We need the lid over the battery bay of an outdoor robot. Take the middle of the deck opening as datum, x along its length. The opening is 284 x 144 mm with 6 mm clipped corners, in a deck 6 mm thick; the lid must lie flush with it.

Two hinges have their pin over the edge y = -72, 4 mm above the deck. Their lugs take M4 screws at x = ±96 and ±112, y = -64. Opposite, ledges level with the deck's underside reach 6 mm into the opening at x = ±104, and latches reach 4.5 mm over it. A handle is held by two 3 mm screws from below at (±12, 58.5). The middle carries an accessory place: a 14 mm bore with 4 mm holes on 16 and 32 mm squares. At worst 110 N stands there. Outdoor use; 300 a year.

The lid must be flush, on ledges level with the deck's underside, so its thickness is the deck's: 6 mm. I rout it from ABS sheet, which needs no tool of its own and stands wet grass.

With 110 N in the middle and supports 208 mm apart, the bending moment is 110 x 208 / 4 = 5,720 N mm. Across the 14 mm bore, 129 mm of width remains, so the stress is about 7 MPa, low for ABS.

The outline keeps 0.6 mm from the opening all round. That is enough even at the hinge: the pin lies above the sheet, so the lower edge moves away from the deck as the lid lifts. The corners are clipped like the opening's and rounded by 4 mm.

The four hinge holes are tapped M4 through the full 6 mm, so no nuts hang in the bay. The two handle holes are 3.6 mm, clear for screws that bite in the handle. The accessory holes go right through.

The model, in build123d:

```python
"""Hatch."""

from build123d import *

BOTH = (-1, 1)
M4 = 4
SHEET = 6
TIP_R = 4
PLATE_HOLE = 3.6
PORT_BORE, PORT_HOLE, PORT_INNER, PORT_OUTER = 14, 4, 16, 32
OPENING_L, OPENING_W, OPENING_CLIP = 284, 144, 6
HATCH_GAP = 0.6
KNUCKLE_PITCH = 8
KNUCKLE_REACH = 8
HINGE_X = 104
HINGE_Y = -OPENING_W / 2
PULL_Y = 58.5
PULL_SCREW = 12


def square(size):
    return [(i * size / 2, j * size / 2) for i in BOTH for j in BOTH]


def mirrored(half):
    """A whole outline from its half above the x axis."""
    return half + [(x, -y, *rest) for x, y, *rest in half[::-1] if y]


def quartered(quarter):
    """A whole outline from its first quarter."""
    return mirrored(quarter + [(-x, y, r) for x, y, r in quarter[::-1]])


def rounded(corners, radius=0):
    """A sketch of a polygon; a corner is (x, y), or (x, y, its own radius)."""
    with BuildSketch() as outline:
        Polygon(*[corner[:2] for corner in corners], align=None)
        for x, y, *own in corners:
            if size := own[0] if own else radius:
                fillet(outline.vertices().sort_by_distance((x, y, 0))[0], size)
    return outline.sketch


def port_pattern(centres):
    with BuildSketch() as ports:
        with Locations(*centres):
            Circle(PORT_BORE / 2)
            with Locations(*square(PORT_INNER), *square(PORT_OUTER)):
                Circle(PORT_HOLE / 2)
    return ports.sketch


def circles(centres, d):
    with BuildSketch() as holes:
        with Locations(*centres):
            Circle(d / 2)
    return holes.sketch


HATCH_KNUCKLES = [(s * HINGE_X + k * KNUCKLE_PITCH, HINGE_Y + KNUCKLE_REACH) for s in BOTH for k in BOTH]
PULL_SCREWS = [(s * PULL_SCREW, PULL_Y) for s in BOTH]


def hatch_outline(gap):
    x, y, clip = OPENING_L / 2 - gap, OPENING_W / 2 - gap, OPENING_CLIP - gap / 2
    return rounded(quartered([(x, y - clip, TIP_R), (x - clip, y, TIP_R)]))


with BuildPart() as hatch:
    extrude(hatch_outline(HATCH_GAP), SHEET)
    extrude(port_pattern([(0, 0)]), SHEET, mode=Mode.SUBTRACT)
    for centres, d in ((PULL_SCREWS, PLATE_HOLE), (HATCH_KNUCKLES, M4)):
        extrude(circles(centres, d), SHEET, mode=Mode.SUBTRACT)

result = hatch.part
```
